A sensor arm under a drone swings through 59° on a 20 mm axle, and nothing else damps it. Its nylon root turns between two nylon cheeks. Each cheek has a ring-shaped recess round the axle, from 20.2 mm to 32.3 mm across, whose floor lies 1.25 mm from the root's flat face. A soft ring in each recess should rub lightly on that face, without lubricant, in damp and dust. That makes 200 rings a year.

Light, steady drag calls for something springy that needs no grease and doesn't mind grit. Felt does this, and a ring cut from 1.5 mm sheet needs no tool.

The thickness does the work. In a 1.25 mm space the felt is squeezed by 0.25 mm, a sixth of its height, so it keeps pressing as it wears. The 20.5 mm bore and the 32 mm outside drop into the recess with 0.15 mm to spare all round. The recess and a little adhesive hold the ring in place, so it needs no holes or tabs.

The model, in FreeCAD:

```python
"""Friction washer. At its free thickness; the root socket squeezes it into the cheek's groove."""

import FreeCAD as App
import Part
from FreeCAD import Vector

AXLE_D = 20
FELT = (AXLE_D + 0.5, AXLE_D + 12, 1.5)


def make_ring(bore, d, high):
    return Part.makeCylinder(d / 2, high).cut(Part.makeCylinder(bore / 2, high))


result = make_ring(*FELT)
Part.show(result)
```
